- Carries two loudspeakers and a fan inside a robot's skirt, and holds the service hatch behind them.
- Datum: the robot's vertical axis at the top of a horizontal plate.
- Plate: M4 threads 153 mm behind the axis, 66 mm to each side.
- Speakers: centres 64 mm to each side and 82 mm up; 52 mm square frames with 44 mm cones, M3 screws on a 42 mm square. They mount from the front and sound backward, into 46 mm ducts sealed by foam rings.
- Fan: 60 mm, in the middle at the same height, M3 on a 50 mm square.
- Hatch: four bosses rest 134 mm behind the axis, with M4 screws 95 mm to each side at 48 mm up, and 50 mm to each side at 124 mm up.
- At 132 mm up the skirt leaves a radius of 175 mm.
- Load: 0.25 kg of equipment and the pull of a hand on the hatch.
- 60 a year.

Everything but the two foot screws lies in one upright plane, so a single L of 2 mm S235 is enough: laser-cut, bent once and powder-coated.

The upright leg is 212 mm wide and 132 mm high. Its top corners reach about 171 mm from the axis, inside the skirt's 175 mm. The foot points backward, toward the hatch opening, where a driver can reach its screws.

The 46 mm speaker openings match the ducts, and the fan gets 56 mm. That leaves 13 mm of sheet between neighbouring openings and at least 4 mm round each nut hole.

All twelve M3 and four M4 fixings are clinch nuts. The sheet is thin for threads, and the hatch is opened again and again from one side. Laser cutting places these many holes in one set-up, so speakers, fan and hatch line up without adjustment.

The part in build123d (millimetres):

```python
"""Speaker panel. Heights (z) count from the floor, 238.3 below the top of the plate; y points backward from the robot's axis."""

from build123d import *

LEFT = 1
RIGHT = -1
SIDES = (LEFT, RIGHT)
BASE_Z1 = 200
BASE_WALL = 2.7
DUCT_D = 46
HATCH_BOSSES = [(95, 286), (50, 362)]
CLEAR = {2.5: 2.9, 3: 3.4, 4: 4.5, 5: 5.5, 6: 6.6, 8: 9}
BEND_R = {2: 2, 3: 4}  # by sheet thickness
CLINCH = {3: (4.2, 6.3, 1.5), 4: (5.4, 7.9, 2), 5: (6.4, 8.7, 2)}  # self-clinching nuts: hole, across, high
DECK_TOP = BASE_Z1 - BASE_WALL
GAP_POST_L = 39
SKIRT_PLATE_T = 2
SKIRT_PLATE_Z = DECK_TOP + GAP_POST_L
FOOT_Z = SKIRT_PLATE_Z + SKIRT_PLATE_T
RIB_T = 2
PANEL_Y, PANEL_TOP, PANEL_W, PANEL_FOOT = 132, 370, 212, (66, 153)  # speaker panel
SPEAKER_X, SPEAKER_Z, SPEAKER_HOLES, FAN_HOLES = 64, 320, 42, 50


def corners(width, height, x=0, y=0):
    return [(x + i * width / 2, y + j * height / 2) for i in (-1, 1) for j in (-1, 1)]


def paired(points):
    """Each point, and its twin across x = 0."""
    return [(side * p[0], *p[1:]) for p in points for side in (SIDES if p[0] else (LEFT,))]


def rod(diameter, start, end):
    way = Vector(end) - Vector(start)
    return Solid.make_cylinder(diameter / 2, way.length, Plane(start, z_dir=way))


def rods(diameter, points, z0, z1):
    return [rod(diameter, (x, y, z0), (x, y, z1)) for x, y in points]


def rods_y(diameter, points, y0, y1):
    return [rod(diameter, (x, y0, z), (x, y1, z)) for x, z in points]


def cut(*tools):
    add(list(tools), mode=Mode.SUBTRACT)


def bent(line, thickness, plane, start, end):
    """Bent sheet that lies to the left of a line in a plane, from start to end along the plane's normal."""
    points = [Vector(p) for p in line]
    ways = [(b - a).normalized() for a, b in zip(points, points[1:])]
    lefts = [Vector(-w.Y, w.X) for w in ways]
    others = [p + (a + b) * (thickness / (1 + a.dot(b))) for p, a, b in zip(points, lefts[:1] + lefts, lefts + lefts[-1:])]
    face = Face(Wire.make_polygon(points + others[::-1]))
    for p, q, a, b in zip(points[1:], others[1:], ways, ways[1:]):
        inner, outer = (q, p) if a.cross(b).Z > 0 else (p, q)
        for corner, radius in ((inner, BEND_R[thickness]), (outer, BEND_R[thickness] + thickness)):
            face = face.fillet_2d(radius, [face.vertices().sort_by_distance(corner)[0]])
    return Solid.extrude(plane.offset(start) * face, plane.z_dir * (end - start))


with BuildPart() as panel:
    add(bent([(PANEL_Y, PANEL_TOP), (PANEL_Y, FOOT_Z), (PANEL_FOOT[1] + 9, FOOT_Z)], RIB_T, Plane.YZ, -PANEL_W / 2, PANEL_W / 2))
    speakers = paired([(SPEAKER_X, SPEAKER_Z)])
    fixings = [p for x, z in speakers for p in corners(SPEAKER_HOLES, SPEAKER_HOLES, x, z)] + corners(FAN_HOLES, FAN_HOLES, 0, SPEAKER_Z)
    for diameter, points in ((DUCT_D, speakers), (56, [(0, SPEAKER_Z)]), (CLINCH[3][0], fixings), (CLINCH[4][0], paired(HATCH_BOSSES))):
        cut(*rods_y(diameter, points, PANEL_Y, PANEL_Y + RIB_T))
    cut(*rods(CLEAR[4], paired([PANEL_FOOT]), FOOT_Z, FOOT_Z + RIB_T))

result = panel.part
```
